Under a walking toy robot hangs a small lamp that colours the floor. Design its holder; 200,000 a year. Datum: the robot's vertical axis, heights above the floor, x to its left, y backward.

- Four chassis posts, 4.6 mm in diameter, end at height 23.5 at x = ±13.3, y = ±23.0. They take 2.3 × 6 mm tapping screws from below.
- A clear dome, 30 mm in diameter, shines downward. Its 32 mm collar reaches from height 18.7 to 22.5. It has a notch for the leads toward −x, and in the collar's underside at +y a slot for a key, 2.2 mm wide and 1.2 mm high. It must not turn.
- The lamp board, 44 × 13 mm, lies on top at height 22.5, with screw holes at x = ±19, y = 0. It also presses the dome down.
- Two 0.9 mm leads, side by side, reach the board at y = 3.4 from the −x side. They come down from height 44 past moving plates, and only the lane x = −26 to −22, y = 0 to 6.5 is free of them. A tug on the leads must not reach the solder.
- Keep everything but the dome at least 15 mm off the floor.

Dome, board and leads all need holding, and one ABS moulding can do it with the board as the clamp.

The body is a ring 5 mm high and about 35 mm across. Its bore is 32.2 mm for the dome's collar and narrows to 30.2 mm at the bottom, which leaves a lip 1 mm wide for the collar to rest on. A small key at +y enters the collar's slot and sets the dome's notch toward the leads. The lamp board screws onto two bosses and traps the dome.

Four arms, 5 mm wide and 1.6 mm thick, run to sleeves that slip 1 mm over the chassis posts. This locates the cup before the screws go in; their heads sit in wells underneath.

The leads come down a channel that rises to 44 mm inside the free lane and keeps them from the moving plates. It is open toward the middle, so they are laid in and not threaded. At its foot, and in the groove under the board, it is 1.7 mm wide. Two leads measure 1.8 mm side by side, but this alone doesn't surely hold them: the groove is 2.7 mm deep, and with one lead √(0.9² − 0.8²) = 0.41 mm above the other, both would lie loose and a tug could reach the solder. So the groove's floor has a cross rib at x = −20, 1 mm long and up to height 21.8, on which the board pinches the 0.9 mm leads to 0.7 mm. Flattened so, each is about 1.06 mm wide and the pair 2.12 mm, so from x = −22 to −18 the groove widens to 2.3 mm, or the leads would hold the board up.

CAD program (FreeCAD, mm):

```python
"""Projector cup. A ring that holds the dome, on four arms; the lamp board lies across it. The board pinches the leads on a rib in the groove under it, and a duct takes them up past the moving plates."""

import math
import FreeCAD as App
import Part
from FreeCAD import Vector

WALL = 1.6
RIB = 1.2
PLAY = 0.2  # between mouldings that run on each other
PILOT, CLEAR, WELL_D, BOSS_D, WELL_BOSS_D, SPIGOT, FLOOR = 1.85, 2.5, 4.9, 4.7, 7, 1, 1.4  # round the 2.3 mm tapping screws
LEAD_IN = 0.4
LAMP_HOLES = 38
LAMP_PADS = (-8.5, -3.4)
POST_ANGLES, POST_R, POST_D, POST_END_Z = (30, 150, 210, 330), 26.6, 4.6, 23.5
CUP_R = 17.6
CUP_Z0 = 17.5
CUP_Z1 = 22.5
DOME_R = 15
DUCT_X, DUCT_Y, DUCT_W, DUCT_FLOOR_Z, DUCT_TOP = -23.4, -LAMP_PADS[1], 1.7, 19.8, 44  # the way of the projector's leads
GRIP_X, GRIP_L, GRIP_GAP, GRIP_W = -20, 1, 0.7, 2.3  # the rib that pinches the leads: its middle, length and gap under the board, and the groove's width there


def slope(degrees):
    return math.tan(math.radians(degrees))


def polar(radius, degrees):
    return radius * math.cos(math.radians(degrees)), radius * math.sin(math.radians(degrees))


def round_chassis(radius, degrees):
    """A place in plan, so many degrees to the left of straight ahead."""
    return polar(radius, degrees - 90)


def slab(x0, x1, y0, y1, root, tip, draft=0.6):
    """A rib, pad or pocket: a rectangle at height tip, which grows by its draft toward root."""
    by = abs(tip - root) * slope(draft)
    low, high = (by, 0) if root < tip else (0, by)
    # a wedge tapers along its y, so it is drawn with y, z, x in place of x, y, z and then turned
    wedge = Part.makeWedge(
        y0 - low, min(root, tip), x0 - low, x0 - high, y0 - high,
        y1 + low, max(root, tip), x1 + low, x1 + high, y1 + high)
    return wedge.rotated(Vector(0, 0, 0), Vector(1, 1, 1), 120)


def peg(d, root, tip, at=(0, 0), draft=0.6):
    """A boss or a cored hole: d across at height tip, and wider by its draft toward root."""
    h = abs(tip - root)
    wide = d / 2 + h * slope(draft)
    low, high = (wide, d / 2) if root < tip else (d / 2, wide)
    return Part.makeCone(low, high, h, Vector(at[0], at[1], min(root, tip)))


def hole(d, start, end, at=(0, 0)):
    """A hole that a straight core pin makes."""
    return Part.makeCylinder(d / 2, abs(end - start), Vector(at[0], at[1], min(start, end)))


def pilot(mouth, floor, at=(0, 0)):
    """The tapered hole in which a screw cuts its thread."""
    return peg(PILOT - 2 * abs(floor - mouth) * slope(0.55), mouth, floor, at, 0.55)


def lead_in(d, mouth, way, at=(0, 0)):
    """The chamfer at the mouth of a hole that runs on along way (1 or -1)."""
    return peg(d - 0.1, mouth, mouth + way * (LEAD_IN + 0.05), at, 45)


def screw_well(at, seam, outside, boss=BOSS_D):
    """What a screw needs in the piece that it clamps: a chamfered socket for the other piece's boss at seam, a floor, and a well that opens at outside."""
    way = math.copysign(1, outside - seam)
    floor = seam + way * SPIGOT
    return [
        hole(boss + 0.15, seam - way, floor, at),
        hole(CLEAR, seam, floor + way * 2, at),
        peg(WELL_D, outside, floor + way * FLOOR, at),
        lead_in(boss + 0.15, seam, way, at),
    ]


POSTS = [round_chassis(POST_R, degrees) for degrees in POST_ANGLES]


def lead_groove(x0):
    """For the projector's two leads, from x0 toward the middle, under the lamp board."""
    return slab(x0, -DOME_R + 3, DUCT_Y - DUCT_W / 2, DUCT_Y + DUCT_W / 2, CUP_Z1 + 1, DUCT_FLOOR_Z)


def dome_key(more):
    """Keeps the dome's notch in line with the groove."""
    return slab(-1 - more, 1 + more, DOME_R - more, CUP_R - 0.8, CUP_Z0 + RIB - 0.1, CUP_Z0 + RIB + 1.1 + more)


lip, seam, back, side = CUP_Z0 + RIB, POST_END_Z + SPIGOT, DUCT_X - 2.1, DUCT_W / 2 + 1.55
bosses = [(way * LAMP_HOLES / 2, 0) for way in (1, -1)]

cup = peg(2 * CUP_R - 0.6, CUP_Z1, CUP_Z0, draft=3.4)
cup = cup.makeFillet(0.8, [e for e in cup.Edges if abs(e.CenterOfMass.z - CUP_Z0) < 0.01])

arms = [slab(-2.5, 2.5, -POST_R, 0, CUP_Z1, CUP_Z1 - WALL).rotated(Vector(0, 0, 0), Vector(0, 0, 1), degrees) for degrees in POST_ANGLES]
cup = cup.multiFuse(arms).removeSplitter()
cup = cup.multiFuse([hole(WELL_BOSS_D + 0.2, CUP_Z1 - 2.4, seam, at) for at in POSTS]).removeSplitter()
cup = cup.multiFuse([peg(BOSS_D, CUP_Z1, CUP_Z0, at) for at in bosses]).removeSplitter()
cup = cup.multiFuse([
    slab(back, -DOME_R, DUCT_Y - side, DUCT_Y + side, CUP_Z1, DUCT_FLOOR_Z - RIB),
    slab(back + 0.25, DUCT_X + 0.9, DUCT_Y - side + 0.25, DUCT_Y + side - 0.25, CUP_Z1, DUCT_TOP, draft=0.55),
]).removeSplitter()

cup = cup.cut([
    lead_groove(DUCT_X - 0.5),
    slab(DUCT_X - 0.5, DUCT_X + 2, DUCT_Y - DUCT_W / 2, DUCT_Y + DUCT_W / 2, DUCT_TOP + 1, CUP_Z1, draft=0.55),
]).removeSplitter()
cup = cup.cut(slab(GRIP_X - 2, GRIP_X + 2, DUCT_Y - GRIP_W / 2, DUCT_Y + GRIP_W / 2, CUP_Z1 + 1, DUCT_FLOOR_Z)).removeSplitter()  # room for the flattened leads
cup = cup.fuse(slab(GRIP_X - GRIP_L / 2, GRIP_X + GRIP_L / 2, DUCT_Y - GRIP_W / 2 - 0.3, DUCT_Y + GRIP_W / 2 + 0.3, DUCT_FLOOR_Z - 0.3, CUP_Z1 - GRIP_GAP)).removeSplitter()

cup = cup.cut([
    peg(2 * DOME_R + 2.2, CUP_Z1 + 1, lip).cut(dome_key(0)),
    peg(2 * DOME_R + PLAY, CUP_Z1, CUP_Z0),
    *(pilot(CUP_Z1, CUP_Z0, at) for at in bosses),
]).removeSplitter()
cup = cup.cut([tool for at in POSTS for tool in screw_well(at, seam, CUP_Z0, boss=POST_D)]).removeSplitter()

result = cup
Part.show(result)
```
